- Carries the foot of a swinging fuse holder in an outdoor cutout, and passes 200 A to the line.
- Datum: trunnion axis, fuse closed.
- Trunnions: 12 mm, with flats 8.8 mm apart, on a body 71 mm wide. They may lift out upward only near 140° of swing, when the flats rise rearward at 62°.
- Above: a steel palm 37 mm up, with an M8 bolt 64.5 mm behind. Two 5.3 mm holes, 15 apart, lie 9.5 mm in front of the bolt.
- The same bolt clamps a copper strap and a steel terminal, 32 mm wide there, from below. The terminal must stay square.
- Two contact strips, 18 mm wide, seat 32.4 mm up and 26.5 mm either side of the middle. Each has two 3 mm rivets, 34.5 mm behind and 9 apart.
- Holder parts 27 mm wide swing through the top, up to 33 mm behind.
- Loads: 88 N down; a drop blow estimated at 1.7 kN.
- 40,000 yearly, thirty years outdoors.

Slotted cheeks, roof, tang and pegs would take much milling from a solid or a sand casting. Investment casting gives them in one piece, in brass CC754S, which conducts and does not rust. Only the strips' seats are faced and their rivet holes drilled. The current joints are tinned.

The cheeks stand 72 mm apart, 0.5 mm clear of the holder's body on each side, and their front edges flare 3 mm to lead it in. Each has a 12.4 mm socket under a 10.2 mm throat, rising rearward at 62°. The round 12 mm trunnion cannot pass. The 8.8 mm flats can, but only within 11° of 140° of swing, so a closed holder cannot jump out.

The 4 mm roof has a notch 34 mm wide, reaching 37 mm behind the axis, for the parts that swing through.

Two 5 mm pegs on the 6 mm tang square the hinge on the palm. Gussets 33 mm apart keep the 32 mm terminal square. The drop blow is still to be tested.

The model, in build123d:

```python
"""Hinge. Two slotted cheeks under a roof, and a tang for the bolt."""

from build123d import *

LOWER_INSERT_Z = 19.5
BOLT_X = -65
CORED_HOLE = 9.4
PEGS = [(-9.5, -7.5), (-9.5, 7.5)]
PEG_D = 5
PALM_T = 7.5
TRUNNION_X, TRUNNION_Z = -129.5, -25
SOCKET_D = 12.4
HINGE_GAP, CHEEK_T, HORN_FLARE, ROOF_T, ROOF_NOTCH = 72, 6, 3, 4, (37, 34)
TANG_W, TANG_CHANNEL = 60, 33
HINGE_TOP = LOWER_INSERT_Z - PALM_T - TRUNNION_Z
HINGE_BOLT_X = BOLT_X - TRUNNION_X
HINGE_BACK, TANG_END, TANG_T = 49.5, 74, 6
ROOF_Z = HINGE_TOP - ROOF_T
CHEEK = [(-14, 29, 2), (-14, -16, 6), (-1.5, -23.5, 11), (44.5, 21, 4), (HINGE_BACK, 22.5), (HINGE_BACK, HINGE_TOP),
         (12.5, HINGE_TOP, 1), (10.2, 8.3, 5), (4.5, -2.4), (-4.5, 2.4), (-2.2, 6.7, 1), (-8, 14.5, 5), (-8, 29, 2)]
STRIP_Y = 26.5
RIVET_X, RIVET_YS, RIVET_HOLE = 34.5, (-4.5, 4.5), 3.1
RIVETS = [(RIVET_X, side + y) for side in (-STRIP_Y, STRIP_Y) for y in RIVET_YS]
PAD_X, PAD_SIZE, PAD_Z = 32.5, (19, 16), ROOF_Z - 0.6  # faced and tinned seats of the strips
TERMINAL_W = 32
HANGING = (Align.CENTER, Align.CENTER, Align.MAX)


def outline(corners):
    """A face through corners, rounded where they have a radius."""
    with BuildSketch() as face:
        with BuildLine():
            FilletPolyline(*[c[:2] for c in corners], radius=[c[2] if len(c) == 3 else 0 for c in corners], close=True)
        make_face()
    return face.sketch


def both_sides(half):
    """The corners of a plan that is symmetric about the x axis."""
    return [(x, -y, *radius) for x, y, *radius in half] + half[::-1]


def pegs(z, height, diameter=PEG_D):
    """The pair of locating pegs, from z upward, or downward if the height is negative."""
    with BuildPart() as pair:
        with BuildSketch(Plane.XY.offset(z)), Locations(*PEGS):
            Circle(diameter / 2)
        extrude(amount=height)
    return pair.part


def hinge_mouth():
    """The flare of the horns' front edges."""
    with BuildPart() as mouth:
        with BuildSketch(Plane.XY.offset(ROOF_Z)), Locations((CHEEK[0][0], 0)):
            Trapezoid(HINGE_GAP + 4 * HORN_FLARE, 2 * HORN_FLARE, 45, rotation=-90)
        extrude(amount=-80)
    return mouth.part


machined = True

side = HINGE_GAP / 2 + CHEEK_T
with BuildPart() as hinge:
    with BuildSketch(Plane.XZ):
        add(outline(CHEEK))
        Circle(SOCKET_D / 2, mode=Mode.SUBTRACT)
    extrude(amount=side)
    with BuildSketch(Plane.XZ.offset(side)):  # stiffening rib
        SlotCenterPoint((23, 9.5), (44, 29), 3.6)
    extrude(amount=2.5, taper=15)
    rib = hinge.edges(Select.LAST).group_by(Axis.Y)
    fillet(rib[0] + rib[-1], 0.7)
    mirror(about=Plane.XZ)
    with BuildPart(mode=Mode.SUBTRACT) as room:
        with Locations((HINGE_BACK - ROOF_T, 0, ROOF_Z)):
            Box(80, HINGE_GAP, 80, align=(Align.MAX, Align.CENTER, Align.MAX))
        fillet(room.edges(), 0.8)
    add(hinge_mouth(), mode=Mode.SUBTRACT)
    with BuildSketch(Plane.XY.offset(ROOF_Z)), Locations((PAD_X, -STRIP_Y), (PAD_X, STRIP_Y)):
        RectangleRounded(*PAD_SIZE, 3)
    extrude(amount=PAD_Z - ROOF_Z - (0 if machined else 0.5))
    with BuildSketch(Plane.XY.offset(ROOF_Z)):  # parts of the holder swing through the roof
        RectangleRounded(2 * ROOF_NOTCH[0], ROOF_NOTCH[1], 3)
    extrude(amount=ROOF_T, mode=Mode.SUBTRACT)
    with BuildPart():
        with BuildSketch(Plane.XY.offset(HINGE_TOP)):
            add(outline(both_sides([(HINGE_BACK, TANG_W / 2), (TANG_END, TERMINAL_W / 2 + 2, 4)])))
        extrude(amount=CHEEK[4][1] - HINGE_TOP)
        with BuildSketch(Plane.XZ):  # gussets either side of the terminal keep it square
            Polygon((HINGE_BACK, 0), (TANG_END, 0), (TANG_END, HINGE_TOP - TANG_T), (TANG_END - 4, HINGE_TOP - TANG_T), CHEEK[4], align=None)
        extrude(amount=side, both=True, mode=Mode.SUBTRACT)
        with Locations((HINGE_BOLT_X, 0, HINGE_TOP - TANG_T)):
            Box(40, TANG_CHANNEL, 20, align=HANGING, mode=Mode.SUBTRACT)
    with BuildSketch(), Locations((HINGE_BOLT_X, 0)):
        RectangleRounded(CORED_HOLE, CORED_HOLE, 1)
    extrude(amount=HINGE_TOP, mode=Mode.SUBTRACT)
    add(Pos(HINGE_BOLT_X, 0, 0) * pegs(HINGE_TOP, 3))
    if machined:
        with Locations(*RIVETS):
            Hole(RIVET_HOLE / 2)

result = hinge.part
```
